This part carries a drone's ball camera from the roll motor behind it to the tilt axis at its sides.

Origin at the ball's centre; x right, y rear, z up.
- Ball: 76 mm radius, flat sides at x = ±54.5, 0.45 kg. It tilts inside this part and is fitted from below.
- Roll motor: turning face at y = 86, four M2.5 on a 22 mm circle.
- Tilt motor: base at x = 55.5, four M2.5 on a 32 mm circle.
- Left: an axle with a 10.4 mm shoulder, its flange seated at x = -60.5, two M3 at y = ±10.
- M3 stop screws: at x = -24.5 on the roll face; on the left at y = 15.6, z = 9.
- A cover's M2.5 screws: (±30, 81.5), from above at z = 8.
- Domed side covers snap over edges at z = ±16, y = -16 to 20, behind a 0.8 mm step 2 mm from the inner face.
- Five leads with plugs fitted pass both motor axes.
- Landing: 3 g. The picture must not shake. 120 a year.

Strength is no issue: 13 N at 3 g, shared by two arms about 80 mm long, gives 0.5 N m in each. Beside the hub the arms run sideways, so this twists them: about 4 MPa of shear in a section of 16 x 6 mm, and 1 MPa of bending, where 6061-T6 yields in shear at about 160 MPa. Stiffness is what the picture needs, so the fork is one piece, milled from a block of 6061-T6 with no joints.

Its arms are 16 mm high, the direction in which the ball's weight bends them. They follow the ball in flat facets 78.5 mm from its centre. That leaves 2.5 mm of air and mills with straight cuts. The hub behind is 30 x 29 x 6 mm, and the cheeks are 5 mm thick, 1 mm from the ball's flats.

Each cheek widens to a pad of 36 x 32 mm, which takes the motor's screw circle and the covers' snap edges.

The leads already have plugs on, so closed holes would mean threading them. Both motor axes have a 13 mm hole with a 6 mm slot to the edge. The slot in the right cheek opens downward, so the ball rises into the fork with its leads in place.

The model, in build123d:

```python
"""Yoke. A fork from the roll motor round the ball to the tilt axis. Both its cable ways are open at the side, so the leads are laid in with their plugs on."""

import math
from build123d import *

CLEAR = {2: 2.4, 2.5: 2.9, 3: 3.4, 4: 4.5}  # clearance holes
PITCH = {2: 0.4, 2.5: 0.45, 3: 0.5, 4: 0.7, 5: 0.8, 6: 1}
SPACER_D = 10.4
ROLL_STOP_R = 24.5
TILT_STOP = (18, 30)
RUN_GAP = 1
GM_H = 20
GM_BASE_PCD = 32
GM_ROTOR_PCD = 22
ROLL_FACE = 86
DRUM = 54.5
HOOD_IN = 78.5
HOOD_THREAD = 6
HOOD_SCREWS = ((-30, 81.5), (30, 81.5))
CHEEK_IN, YOKE_T, YOKE_H, YOKE_HUB, YOKE_SLOT = DRUM + RUN_GAP, 5, 16, (30, 29, 6), 6  # hub: width, height, thickness
YOKE_FACETS, YOKE_BACK, YOKE_PAD = (26, 42), (38, 85.5), (-16, 20, 32)  # angles inside; angle and distance outside; front, rear, height
BARB_SEAT = (2, 0.8)
AXLE_PCD = 20
AXLE_SEAT = CHEEK_IN + YOKE_T
SHAFT_WAY = 13
DOWN = (Align.CENTER, Align.CENTER, Align.MAX)
MID = Align.CENTER
X, Y, Z = Vector(1, 0, 0), Vector(0, 1, 0), Vector(0, 0, 1)


def polar(r, angle):
    return r * math.cos(math.radians(angle)), r * math.sin(math.radians(angle))


def circle_of(pcd, count=4, start=45):
    return [polar(pcd / 2, start + 360 * k / count) for k in range(count)]


def facing(point, way=Z):
    """A place at point whose z axis looks along way."""
    return Location(Plane(origin=point, z_dir=way))


def level(points, z, way=Z):
    return [facing((x, y, z), way) for x, y in points]


def bore(places, d, depth):
    """Holes that go in from each place, against its z axis."""
    with Locations(*places):
        Cylinder(d / 2, depth, align=DOWN, mode=Mode.SUBTRACT)


def tap(places, d, depth):
    """Blind threads, drilled three pitches deeper."""
    bore(places, d, depth)
    bore(places, d - PITCH[d], depth + 3 * PITCH[d])


def block(xs, ys, zs, mode=Mode.ADD):
    with Locations((sum(xs) / 2, sum(ys) / 2, sum(zs) / 2)):
        Box(abs(xs[1] - xs[0]), abs(ys[1] - ys[0]), abs(zs[1] - zs[0]), mode=mode)


def outline(points, plane=Plane.XY):
    """A sketch through corners (u, v), or (u, v, radius) where they are rounded."""
    with BuildSketch(plane) as sketch:
        with BuildLine():
            Polyline(*[p[:2] for p in points], close=True)
        make_face()
        for u, v, radius in (p for p in points if len(p) == 3):
            fillet(sketch.vertices().sort_by_distance((u, v, 0))[0], radius)
    return sketch.sketch


def both_sides(points):
    """An outline's right half, followed by its mirror image."""
    return [*points, *((-p[0], *p[1:]) for p in reversed(points))]


BASE_HOLES, ROTOR_HOLES = circle_of(GM_BASE_PCD), circle_of(GM_ROTOR_PCD, start=0)
ROLL_MOTOR = Location(Plane((0, ROLL_FACE + GM_H, 0), X, -Y))
TILT_MOTOR = Location(Plane((CHEEK_IN, 0, 0), Y, -X))
ROLL_STOP = facing((-ROLL_STOP_R, ROLL_FACE, 0), Y)
TILT_SCREW = facing((-AXLE_SEAT, *polar(*TILT_STOP)), -X)


def on(motor, holes, z, way=-Z):
    return [motor * place for place in level(holes, z, way)]


def facets(*lines):
    """The corners between lines, each given by its normal's angle from +y and its distance from the ball's centre."""
    corners = []
    for (a, p), (b, q) in zip(lines, lines[1:]):
        (cos_a, sin_a), (cos_b, sin_b), turn = polar(1, a), polar(1, b), polar(1, b - a)[1]
        corners.append(((q * cos_a - p * cos_b) / turn, (p * sin_b - q * sin_a) / turn))
    return corners


(front, rear, high), (wide, tall, thick), (seat, deep) = YOKE_PAD, YOKE_HUB, BARB_SEAT
inside = facets((0, ROLL_FACE - thick), *((a, HOOD_IN) for a in YOKE_FACETS), (90, CHEEK_IN))
with BuildPart() as yoke:
    extrude(outline(both_sides([*facets((0, ROLL_FACE), YOKE_BACK, (90, AXLE_SEAT)), (AXLE_SEAT, front)])), YOKE_H / 2, both=True)
    extrude(outline(both_sides([*((*p, 6.5) for p in inside), (CHEEK_IN, front)])), YOKE_H, both=True, mode=Mode.SUBTRACT)
    block((-wide / 2, wide / 2), (ROLL_FACE - thick, ROLL_FACE), (-tall / 2, tall / 2))
    for i in (-1, 1):
        block((i * CHEEK_IN, i * AXLE_SEAT), (front, rear), (deep - high / 2, high / 2 - deep))
        block((i * (CHEEK_IN + seat), i * AXLE_SEAT), (front, rear), (-high / 2, high / 2))
    with BuildSketch(Plane.XZ.offset(-ROLL_FACE)):
        Circle(SHAFT_WAY / 2)
        Rectangle(wide, YOKE_SLOT, rotation=45, align=(Align.MIN, MID))
    extrude(amount=thick, mode=Mode.SUBTRACT)
    with BuildSketch(Plane.YZ.offset(CHEEK_IN)):
        Circle(SHAFT_WAY / 2)
        Rectangle(YOKE_SLOT, high, align=(MID, Align.MAX))
    extrude(amount=YOKE_T, mode=Mode.SUBTRACT)
    bore(on(TILT_MOTOR, BASE_HOLES, -YOKE_T), CLEAR[2.5], YOKE_T)
    bore(on(ROLL_MOTOR, ROTOR_HOLES, GM_H + thick, Z), CLEAR[2.5], thick)
    bore([facing((-AXLE_SEAT, 0, 0), -X)], SPACER_D + 0.1, YOKE_T)
    bore([TILT_SCREW, *(facing((-AXLE_SEAT, y, 0), -X) for y in (-AXLE_PCD / 2, AXLE_PCD / 2))], 3, YOKE_T)
    bore([ROLL_STOP], 3, 2 * YOKE_H)
    tap(level(HOOD_SCREWS, YOKE_H / 2), 2.5, HOOD_THREAD)

result = yoke.part
```
